The round chamber of a refrigerated centrifuge opens upwards through a sheet-metal deck. One seal is wanted that closes the chamber against the lid, and also closes the gap between deck and bowl. Heights are from the deck's top.

- Deck: 2 mm thick, with a plain opening of 182 mm radius.
- Bowl: 182 mm inner radius. Its flared rim lies at -5 mm, and its straight wall starts at -13 mm. It is cold and must not touch the deck.
- Lid: flat underside at +6 mm when shut, hinged at the back. The seal must also stop it if it is pressed further down.
- A user shuts the lid with at most 50 N.
- Spinning buckets reach 168 mm radius at -24 mm.
- The seal is wiped with 70% ethanol, works at about 4 °C, and should come off without tools.
- 50,000 closures; 800 seals a year.

Squeezing solid rubber round 1.2 m of edge would take far more than a hand's 50 N. So the seal against the lid is a lip that bends. It leans outwards to 197 mm radius, with open space beneath it, and its highest ridge stands at 7.5 mm. The shut lid bends it down by 1.5 mm. The lip carries three stepped ridges, and the lid seals on the outermost.

Inside the lip is a solid root, 5.7 mm high. It stops the lid 0.3 mm below its normal place, before the lip is crushed.

A groove holds the gasket on the deck's bare edge. The flange under the sheet is only 2 mm wide, so it folds through the opening by hand and needs no glue.

The skirt runs down to -24 mm, which gives it 11 mm of the bowl's straight wall. It is 0.4 mm larger in radius than the bowl, so it presses outwards and closes the gap between bowl and deck.

I mould it in EPDM, which stays supple in the cold and withstands ethanol.

The part in FreeCAD (millimetres):

```python
"""Gasket. Snaps round the deck's edge. Its ridged lip bends under the lid, its root stops the lid, and its skirt seals in the bowl."""

import math

import FreeCAD as App
import Part
from FreeCAD import Vector

SHEET = 2
DECK_Z = 316
BOWL_R = 182
GASKET_R, GASKET_SQUEEZE, GASKET_LIP_Z = 197, 1.5, 4.3
LID_Z = 322


def rounded(points):
    """A face from corners (r, z) or (r, z, radius)."""
    corners = [Vector(p[0], 0, p[1]) for p in points]
    starts, ends, arcs = [], [], []
    for i, corner in enumerate(corners):
        start = end = corner
        if len(points[i]) == 3:
            radius = points[i][2]
            back = (corners[i - 1] - corner).normalize()
            ahead = (corners[(i + 1) % len(corners)] - corner).normalize()
            half = back.getAngle(ahead) / 2
            inward = (back + ahead).normalize()
            start = corner + back * (radius / math.tan(half))
            end = corner + ahead * (radius / math.tan(half))
            middle = corner + inward * (radius / math.sin(half) - radius)
            arcs.append(Part.Arc(start, middle, end).toShape())
        else:
            arcs.append(None)
        starts.append(start)
        ends.append(end)

    edges = []
    for i, arc in enumerate(arcs):
        if arc:
            edges.append(arc)
        edges.append(Part.LineSegment(ends[i], starts[(i + 1) % len(starts)]).toShape())
    return Part.Face(Part.Wire(edges))


def turned(profile):
    """A profile of (r, z) corners revolved about z."""
    body = rounded(profile).revolve(Vector(0, 0, 0), Vector(0, 0, 1), 360)
    return Part.makeSolid(body.Shells[0])


root, top = LID_Z - DECK_Z - 0.3, LID_Z - DECK_Z + GASKET_SQUEEZE
ridges = [(GASKET_R - 1.5 - 3.5 * i - r, top - 0.8 * i - z) for i in range(3) for r, z in ((0, 0.8), (0.7, 0), (1.5, 0), (2.4, 1.3))]

result = turned([(BOWL_R, 0), (BOWL_R + 4, 0), (BOWL_R + 4.5, 2), (GASKET_R, GASKET_LIP_Z), (GASKET_R - 0.2, top - 0.8, 1), *ridges, (BOWL_R + 3, root), (BOWL_R - 5, root, 5), (BOWL_R - 5, -12),
                 (BOWL_R - 2, -24), (BOWL_R + 0.4, -24), (BOWL_R + 0.5, -6), (BOWL_R + 2, -3), (BOWL_R + 2, -SHEET), (BOWL_R, -SHEET)])
Part.show(result)
```
